Once the power cables of a wall-hung drive are connected, the bay below its terminals has to be closed against hands. This piece does it, fixed to a steel cable plate that slides in from the front. Datum: centre x 0, back y 0 (front −y), feet z 0.

The cable plate's top is z 27 and its rear edge y −310. It has air slots from y −330 forward. The front frame's opening is x ±191, and the terminal wall behind is at y −230.

Eight pairs of single cores of 150 mm² rise at 48 mm pitch, x ±24 to ±168, at up to 480 V AC or 679 V DC and 427 A. Each pair needs a way 26 mm wide, from the rear to y −306. Earth cables rise at x ±144, behind y −262, and need 48 mm of width. The cables are cleated to the wall, so they put no weight on the piece.

Ambient is −10 to 40 °C, with dust. We need 2,000 a year.

The cores are already in place when the bay is closed, so the piece must have open slots that pass round them from the front. That makes it a comb.

I rout it from 3 mm GPO-3, a glass-mat laminate. It insulates, and the alternating field of the single cores doesn't heat it as it would steel teeth.

The comb is 378 x 86 mm and passes the frame's opening with 2 mm at each side. Slots 26 mm wide leave teeth of 22 mm between the cores. The two outermost slots are open to the side. The slots end at y −306, 4 mm behind the steel plate's edge, so a core touches laminate and not a sheet edge.

Between the two outer cores at each side the tooth is cut back to y −262 for the earth cable. The tips are rounded by 6 mm, to slip past the insulation.

At the front the comb laps the plate by 18 mm, with four rivets in the middle of the lap, and stops 2 mm short of the air slots.

CAD program (build123d, mm):

```python
"""Cable comb."""

import math
from build123d import *

def both(*points):
    """Each point and its mirror image in the first coordinate."""
    return [(side * u, v) for u, v in points for side in (-1, 1)]


def grid(us, vs):
    return [(u, v) for v in vs for u in us]


def row(count, pitch, middle=0):
    return [middle + (k - (count - 1) / 2) * pitch for k in range(count)]


SHEET = 2
RIVET_HOLE = 4.9
FRAME_X = 191
CABLE_PLATE_Z = 25
CABLE_PLATE_HALF = FRAME_X - 2
COMB_T, COMB_Y, COMB_RIVETS = 3, (-242, -328), grid(row(4, 96), [-319])
CORE_SLOT, CORE_SLOT_END, EARTH_SLOT_END = 26, -306, -262  # two cores of 150 mm2 rise straight to each terminal
TERMINAL_PITCH = 48
TERMINAL_X = row(8, TERMINAL_PITCH)  # L1, L2, L3, plus, minus, U, V, W
EARTH_Z = 78
EARTH_BOLTS = both((3 * TERMINAL_PITCH, EARTH_Z))


def plane(axis, at):
    """The plane square to an axis. Sketches on it read (y, z), (x, z) or (x, y)."""
    return {"X": Plane.YZ.offset(at), "Y": Plane.XZ.offset(-at), "Z": Plane.XY.offset(at)}[axis]


def pad(axis, start, end, sketch, mode=Mode.ADD, taper=0):
    """Extrudes a sketch from one coordinate to another."""
    way = Vector(*(axis == name for name in "XYZ")) * math.copysign(1, end - start)
    extrude(plane(axis, start) * sketch, amount=abs(end - start), dir=way, taper=taper, mode=mode)


def cut(axis, start, end, sketch, taper=0):
    pad(axis, start, end, sketch, Mode.SUBTRACT, taper)


def drill(axis, start, end, d, points):
    cut(axis, start, end, discs(d, points))


def discs(d, points=((0, 0),)):
    with BuildSketch() as sketch:
        with Locations(*points):
            Circle(d / 2)
    return sketch.sketch


def rects(w, h, points=((0, 0),), r=0):
    with BuildSketch() as sketch:
        with Locations(*points):
            RectangleRounded(w, h, r) if r else Rectangle(w, h)
    return sketch.sketch


def rect(u0, u1, v0, v1, r=0, grow=0):
    return rects(abs(u1 - u0) + 2 * grow, abs(v1 - v0) + 2 * grow, [((u0 + u1) / 2, (v0 + v1) / 2)], r + grow)


under, top, (tips, _) = CABLE_PLATE_Z + SHEET, CABLE_PLATE_Z + SHEET + COMB_T, COMB_Y
with BuildPart() as part:
    pad("Z", under, top, rect(-CABLE_PLATE_HALF, CABLE_PLATE_HALF, *COMB_Y, 3))
    cut("Z", under, top, rects(CORE_SLOT, 2 * (tips - CORE_SLOT_END), grid(TERMINAL_X[1:-1], [tips]), 10))
    cut("Z", under, top, rects(2 * CORE_SLOT, 2 * (tips - CORE_SLOT_END), both((TERMINAL_X[-1] + CORE_SLOT / 2, tips)), 10))
    cut("Z", under, top, rects(TERMINAL_PITCH, 2 * (tips - EARTH_SLOT_END), [(x, tips) for x, _ in EARTH_BOLTS]))
    fillet(part.edges().filter_by(Axis.Z).filter_by_position(Axis.Y, EARTH_SLOT_END - 1, tips + 1), 6)
    drill("Z", under, top, RIVET_HOLE, COMB_RIVETS)

result = part.part
```
